- Job: the robot car's chassis, which also wires its electronics together.
- Datum: midpoint of the drive axle, seen from above; x across, nose toward −y.
- Tyres: 43.6 mm diameter, 9.6 wide, centred at x ±35.1; axle 6 above the chassis.
- Motor cases: 3.4 mm pegs at (±16, ±9).
- Nose bracket: 2.6 mm screws at (±8, −53.5). Its roller's axis is at y −60.3.
- M3 nuts with 4.2 mm spigots: (0, 10), (0, −14), (±25.25, 10), (±25.25, −16.5), (±27, −44).
- Coding-board slot: 57 x 6 at y −26, with 1.2 mm pegs at (±27.1, −25.4).
- Pin headers and sockets at 2.54 pitch; lamps and line sensors with 0.5 mm leads.
- Power switch at (0, 18.7): three 0.5 mm leads at 2 mm pitch, and 1.2 x 0.4 lugs at x ±4.1.
- USB-C socket at (−34.2, −39.8), turned 45 degrees so that its mouth faces the slanted edge; four legs and two pegs go into the board.
- Six crocodile clips at the rear.
- Load: 40 N down on the slot, carried at the axle and the roller.
- Car width limit: 90 mm.
- 50,000 a year.

One plate has to hold the loads and carry the circuits, so I make it a circuit board: FR4, 1.6 mm thick, etched and routed to shape.

The tail is 57 mm wide and passes between the tyres with 1.8 mm to spare on each side. Ahead of them the board widens to 81 mm for the headers, then narrows at 45 degrees to a 39 mm nose. A 4.5 mm radius in the inner corners avoids a sharp notch where the bending is greatest, and still clears the tyres by over 1 mm.

The axle carries 40 x 34.3 / 60.3 = 22.8 N. At the neck that gives 22.8 x 22.5 / (60.3 x 1.6² / 6) = 20 MPa, low for FR4.

The motor pegs get 3.5 mm holes, so 0.1 mm of play over 18 mm keeps the motor cases square to 0.3 degrees. Nuts get 4.3 mm holes, header pins 1.0 and thin leads 0.8. Six 4 mm holes, three on each side at 7.3 mm pitch, line the rear for the clips.

The part in CadQuery (millimetres):

```python
"""Chassis board."""

import cadquery as cq

PITCH = 2.54  # pin headers and their sockets
GEARBOX_L = 9
CAN_L = 13.6
CAP_L = 1.4
MOTOR_L = GEARBOX_L + CAN_L + CAP_L
MOTOR_X = 28.1
CASE_X, CASE_SCREW_Y = 16, 9
SPIGOT_HOLE = 3.5
BOARD_T = 1.6
REAR_Y, WING_Y, NOSE_Y, TAIL_W, WING_W, NOSE_W = 24, -23.5, -60, 57, 81, 39
CHAMFER_Y = NOSE_Y + (WING_W - NOSE_W) / 2
BOARD_CORNERS = [(TAIL_W / 2, REAR_Y, 2), (TAIL_W / 2, WING_Y, 4.5), (WING_W / 2, WING_Y, 3), (WING_W / 2, CHAMFER_Y, 4), (NOSE_W / 2, NOSE_Y, 4)]  # x, y, radius
CLIP_X, CLIP_PITCH, CLIP_Y, CLIP_HOLE = 11, 7.3, 16.4, 4  # 4 mm banana plug
CLIPS = [(side * (CLIP_X + k * CLIP_PITCH), CLIP_Y) for side in (-1, 1) for k in range(3)]
INSERTS = [(side * x, y) for x, y in ((25.25, 10), (25.25, -16.5), (27, -44)) for side in (-1, 1)]
NUT_HOLE = 4.3
CASE_SCREWS = [(side * CASE_X, way * CASE_SCREW_Y) for side in (1, -1) for way in (1, -1)]
BRACKET_Y = -53.5
BRACKET_SCREW_X = 8
BRACKET_SCREW_HOLE = 2.9
BRACKET_SCREWS = [(side * BRACKET_SCREW_X, BRACKET_Y) for side in (1, -1)]
HOLDER_Y = -2
BAY = 12
POSTS = [(0, HOLDER_Y + way * BAY) for way in (1, -1)]
TAIL_T = 1
SOCKET_T = PITCH - 0.1
MOTOR_SOCKET_X = MOTOR_X - MOTOR_L - TAIL_T - SOCKET_T / 2
PIN_HOLE, LEAD_HOLE = 1, 0.8
SLOT_Y = -26
SLOT_PEG_X = 27.1
SLOT_PEG_Y = 0.6
HEADER_Y = -26.2
PORTS = {"pins": (-35.6, 3, ("Green", "Red", "Black")), "i2c": (31.3, 2, ("Green", "Blue", "Black", "Red")), "servo": (36.9, 2, ("Green", "Red", "Black"))}  # x, ways, rows
SONAR_SOCKET_Y = -34.65
LAMP_X = 16
LAMP_Y = -46.7
LAMP_PITCH = 2
LINE_Y = -41.3
LINE_PITCH = 10.4
LINE_EYES = 2.8
SWITCH_Y = 18.7
SWITCH_PITCH = 2
SWITCH_LUG_X = 4.1
USB_AT = (-34.2, -39.8)
USB_TURN = -45
USB_WALL = 0.3
USB_LEGS, USB_LEG_X, USB_PEGS = [(3.13, 1.7), (-1.05, 1.2)], 4.32, (2.89, 2.6)  # y and length of each slot


def row(count, pitch):
    return [(k - (count - 1) / 2) * pitch for k in range(count)]


def corners(x, y):
    return [(sx * x, sy * y) for sx in (-1, 1) for sy in (-1, 1)]


def port_pins(port):
    x, ways, rows = PORTS[port]
    return [(x + dx, HEADER_Y - k * PITCH) for k in range(len(rows)) for dx in row(ways, PITCH)]


HEADER_PINS = [at for port in PORTS for at in port_pins(port)]
SONAR_SOCKET_PINS = [(x, SONAR_SOCKET_Y + y) for y in row(2, PITCH) for x in row(4, PITCH)]
MOTOR_PINS = [(side * MOTOR_SOCKET_X, y) for side in (1, -1) for y in row(2, PITCH)]
LAMP_PINS = [(side * LAMP_X + x, LAMP_Y) for side in (1, -1) for x in row(4, LAMP_PITCH)]
LINE_PINS = [(x + dx, LINE_Y + dy) for x in row(3, LINE_PITCH) for dx, dy in corners(PITCH / 2, LINE_EYES / 2)]
SWITCH_PINS = [(x, SWITCH_Y) for x in row(3, SWITCH_PITCH)]
SWITCH_LUGS = [(x, SWITCH_Y) for x in row(2, 2 * SWITCH_LUG_X)]
SLOT_PEGS = [(x, SLOT_Y + SLOT_PEG_Y) for x in row(2, 2 * SLOT_PEG_X)]
BIG_HOLE = 1.4


def board_blank():
    points = BOARD_CORNERS + [(-x, y, r) for x, y, r in reversed(BOARD_CORNERS)]
    blank = cq.Workplane("XY").polyline([(x, y) for x, y, _ in reversed(points)]).close().extrude(BOARD_T)
    for x, y, radius in points:
        blank = blank.edges("|Z").edges(cq.selectors.NearestToPointSelector((x, y, BOARD_T / 2))).fillet(radius)
    return blank


holes = [(CLIPS, CLIP_HOLE), (INSERTS + POSTS, NUT_HOLE), (CASE_SCREWS, SPIGOT_HOLE), (BRACKET_SCREWS, BRACKET_SCREW_HOLE),
         (HEADER_PINS + SONAR_SOCKET_PINS + MOTOR_PINS, PIN_HOLE), (LAMP_PINS + LINE_PINS + SWITCH_PINS, LEAD_HOLE), (SWITCH_LUGS + SLOT_PEGS, BIG_HOLE)]
board = board_blank()
for places, d in holes:
    board = board.cut(cq.Workplane("XY").pushPoints(places).circle(d / 2).extrude(BOARD_T))

usb = cq.Workplane("XY").pushPoints([(-USB_PEGS[0], USB_PEGS[1]), USB_PEGS]).circle(0.325).extrude(BOARD_T)
for y, length in USB_LEGS:
    usb = usb.union(cq.Workplane("XY").pushPoints([(-USB_LEG_X, y), (USB_LEG_X, y)]).slot2D(length, 2 * USB_WALL, 90).extrude(BOARD_T))
board = board.cut(usb.rotate((0, 0, 0), (0, 0, 1), USB_TURN).translate((*USB_AT, 0)))

result = board
```
